- Job: close the cable opening at the back of a welding robot's base and carry its connections.
- Datum: the base's centreline (x) and the floor (height h), in mm.
- The base opening is 136 wide, from h 34 to 160. The base has M6 threads at x ±79, h 35 and 169.
- Stay within x ±90 and h 24 to 181.
- Main connector, centred at x 6, h 95: an 84 × 34 insert passes through; four M4 screws on 103 × 32.
- Battery box, centred at x 0, h 142: a 112 × 32 body passes through; M4 screws at (61, 159) and (−61, 125).
- Gas union with M12 thread at (−38, 53).
- Inside, a cable bracket takes two M4 screws at x ±9, h 54.
- Plugs are pushed and pulled by hand; spatter and dust outside.
- The main connector carries 200 V, so the plate must be earthed to the base.
- 1,500 a year.

Everything here lies in one plane, so a flat plate is enough. I laser cut it from S235, which needs no tooling and makes both windows and the four 6.6 mm fixing holes in one pass.

The outline is 176 × 152 mm, which covers the opening and its screws and stays inside the room allowed. Each window is 1 mm larger than the body that passes through it. Between the two windows a 13 mm web remains.

The thickness is 6 mm because the plate is its own nut. The M4 holes have 6 mm of thread, one and a half diameters, and the M12 union gets more than three turns. The connector, box, union and bracket can then be fitted without loose nuts inside the base.

After tapping, the plate is tumbled to take off sharp edges near the wires, and powder coated against the shop's air. Plugs keep the coat out of the threads, where it would jam the screws. On the outer face, a spot 12 mm across stays bare round each fixing hole: there the heads of the M6 screws touch steel and earth the plate to the base.

The part in CadQuery (millimetres):

```python
"""Connector plate, drawn flat: x from the base's centreline, y is the height h above the floor, z runs inward from the outer face."""

import cadquery as cq

CLEAR = {3: 3.4, 4: 4.5, 5: 5.5, 6: 6.6, 8: 9, 10: 11}
PLATE_T = 6  # connector plate
SOCKET_AT, BATTERY_AT, GAS_AT = (6, 95), (0, 142), (-38, 53)  # x and height h on it


def corners(u, v, about=(0, 0)):
    return [(about[0] + a * u, about[1] + b * v) for a, b in ((1, 1), (-1, 1), (-1, -1), (1, -1))]


def oblong(at, w, h, radius):
    """A block as thick as the plate, with rounded corners, about its middle."""
    return cq.Workplane("XY").center(*at).rect(w, h).extrude(PLATE_T).edges("|Z").fillet(radius)


PLATE_SCREWS = corners(79, 67, (0, 102))


def window(at, w, h):
    return oblong(at, w, h, 3)


SOCKET_HOLES = (103 / 2, 32 / 2)
INSERT = (84, 34)
SOCKET_SCREWS, BATTERY_SCREWS = corners(*SOCKET_HOLES, SOCKET_AT), corners(61, 17, BATTERY_AT)[::2]
BASE_BRACKET_HOLES = [(16, -9), (16, 9)]
BASE_BRACKET_AT = 38
BRACKET_SCREWS = [(y, BASE_BRACKET_AT + x) for x, y in BASE_BRACKET_HOLES]

result = (
    oblong((0, 102), 176, 152, 6)
    .cut(window(SOCKET_AT, INSERT[0] + 1, INSERT[1] + 1))
    .cut(window(BATTERY_AT, 113, 33))
    .faces(">Z")
    .workplane(origin=(0, 0, PLATE_T))
    .tag("inner")
    .pushPoints(PLATE_SCREWS)
    .hole(CLEAR[6])
    .workplaneFromTagged("inner")
    .pushPoints(SOCKET_SCREWS + BATTERY_SCREWS + BRACKET_SCREWS)
    .hole(4)
    .workplaneFromTagged("inner")
    .pushPoints([GAS_AT])
    .hole(12)
)
```
